A pallet rests on this piece, the top of one fork of a stacker. Lengths are from the fork's upright face, widths from the fork's middle. Two 25 mm spars run below its edges, 185 mm apart outside, to 970 mm; for the first 40 mm they curve upward with a 40 mm radius, so there the piece has to fit between them, in 135 mm. Behind the face is a 30 mm carriage plate with an opening for the fork's end. The fork is 1,150 mm long and must find its way into a pallet opening 227 mm wide. Its top is to lie 90 mm above the floor, and a fixed support leg beneath reaches up to 80 mm. Each fork carries 7.85 kN, centred at 600 mm. 400 of these are needed each year.

Only 10 mm lies between the leg and the fork's top. A 6 mm deck uses most of it and leaves 4 mm of air. So thin a plate can't carry the pallet alone. It is welded to both spars along their length, and the three bend as one channel. At 40 mm from the face the moment is 7.85 kN x 560 mm = 4.4 kN m, which with 49 mm spars puts about 110 MPa into the deck. S355 is enough and welds easily.

The plate is laser-cut. It is 134.5 mm wide between the curved spar ends, then widens to the full 185 mm by 115 mm, over the spars. At the back a tongue runs 34 mm behind the face, right through the carriage plate, so it can be welded on both sides.

From 970 mm the deck tapers to 84 mm at the tip, with 20 mm corners, to lead into the pallet. Its edges are broken by 0.5 mm.

The part in CadQuery (millimetres):

```python
"""Fork deck."""

import cadquery as cq

EDGE_BREAK = 0.5  # the chamfer on cut plate that a hand meets
FORK_LENGTH = 1150
FORK_W = 185
DECK_T = 6
SPAR_T = 25
TAPER = 180
TIP_HALF = 42
HEEL_R = 40
SLOT_PLAY = 0.25
TONGUE = 34


def mirrored(half):
    return half + [(-x, y) for x, y in reversed(half)]


def fork_deck_blank():
    """Welded to both spars along their whole length, so that the three bend as one channel; its tongue is welded to both faces of the carriage plate, and the toes are dressed."""
    half = FORK_W / 2 - SPAR_T - SLOT_PLAY
    return (
        cq.Workplane("XY")
        .polyline(mirrored([
            (half, -TONGUE),
            (half, HEEL_R),
            (FORK_W / 2, HEEL_R + 3 * SPAR_T),
            (FORK_W / 2, FORK_LENGTH - TAPER),
            (TIP_HALF, FORK_LENGTH),
        ]))
        .close()
        .extrude(DECK_T)
        .edges("|Z and >Y")
        .fillet(20)
    )


def make_fork_deck():
    return fork_deck_blank().faces("|Z").edges().chamfer(EDGE_BREAK)


result = make_fork_deck()
```
